Under a drone's belly two crosswise members each hold a pair of spring legs and half of a 15 kg payload. Take the member's middle as datum. The legs, 18 mm wide and 13 mm deep with 4 mm edge radii, enter from both ends to 14 mm from the middle, and lean 4.7° about the member's length, their feet away from the craft's centre. M4 bolts pass up through member and legs at 22 and 46 mm on each side; the top bears on flat bushes there. The payload's M5 screws come from below, 45 mm to each side and 18.5 mm toward the craft's centre, each pulling up to 330 N. In a hard landing a leg pushes up with 830 N at 327 mm. It is used outdoors, in rain; 300 a year.

A leaning pocket through the whole length is awkward to machine, but it costs nothing in an extrusion. So the section does the work: a 24 mm square in 6061-T6 with an 18.3 x 13.3 mm pocket turned by 4.7°, which leaves 0.15 mm of glue round each leg. Top and bottom stay flat for the bushes and the bolt heads. The walls are at least 4.9 mm above and below, where bending needs them, and 2.6 mm at the sides.

I saw it to 144 mm, so the legs are gripped for 58 mm each. The landing bends it by at most 830 N x 305 mm = 253 N m at the inner bolts. With the 4.5 mm bolt hole taken off, the section has about 1650 mm³, so 153 MPa against a yield of about 275 MPa.

A lip 6 mm thick runs 13 mm out along the lower edge and takes the payload's M5 threads. They stay clear of the legs, and the payload comes off without disturbing the gear.

CAD program (CadQuery, mm):

```python
"""Leg bridge."""

import cadquery as cq

SIDES = (1, -1)
CLEAR = {3: 3.4, 4: 4.5, 5: 5.5}
LEG_WIDE = 18
LEG_DEEP = 13
LEG_EDGE_R = 4
LEG_SPLAY = 4.7
LEG_BOLTS = (22, 46)
LEG_GLUE = 0.15
BRIDGE_L, BRIDGE_W, BRIDGE_H, BRIDGE_LIP, BRIDGE_LIP_T, PAYLOAD_Y = 144, 24, 24, 13, 6, 45  # two M5 for the payload


def bridge_body():
    """The extruded section about the leg's axis, its lip toward -x. The legs are bonded into its ends with epoxy."""
    lip = cq.Workplane("XY").box(BRIDGE_W + BRIDGE_LIP, BRIDGE_L, BRIDGE_LIP_T).translate(
        (-BRIDGE_LIP / 2, 0, (BRIDGE_LIP_T - BRIDGE_H) / 2)
    )
    leg = (
        cq.Workplane("XY")
        .box(LEG_WIDE + 2 * LEG_GLUE, BRIDGE_L, LEG_DEEP + 2 * LEG_GLUE)
        .edges("|Y")
        .fillet(LEG_EDGE_R)
        .rotate((0, 0, 0), (0, -1, 0), LEG_SPLAY)
    )
    return (
        cq.Workplane("XY")
        .box(BRIDGE_W, BRIDGE_L, BRIDGE_H)
        .union(lip)
        .edges("|Y")
        .edges(">X or <X or >Z")
        .fillet(1.5)
        .cut(leg)
    )


PAYLOAD_X = -(BRIDGE_W + BRIDGE_LIP) / 2

bridge = (
    bridge_body()
    .copyWorkplane(cq.Workplane("XY", origin=(0, 0, BRIDGE_H / 2)))
    .pushPoints([(0, side * y) for side in SIDES for y in LEG_BOLTS])
    .hole(CLEAR[4])
    .pushPoints([(PAYLOAD_X, side * PAYLOAD_Y) for side in SIDES])
    .hole(5)
)

result = bridge
```
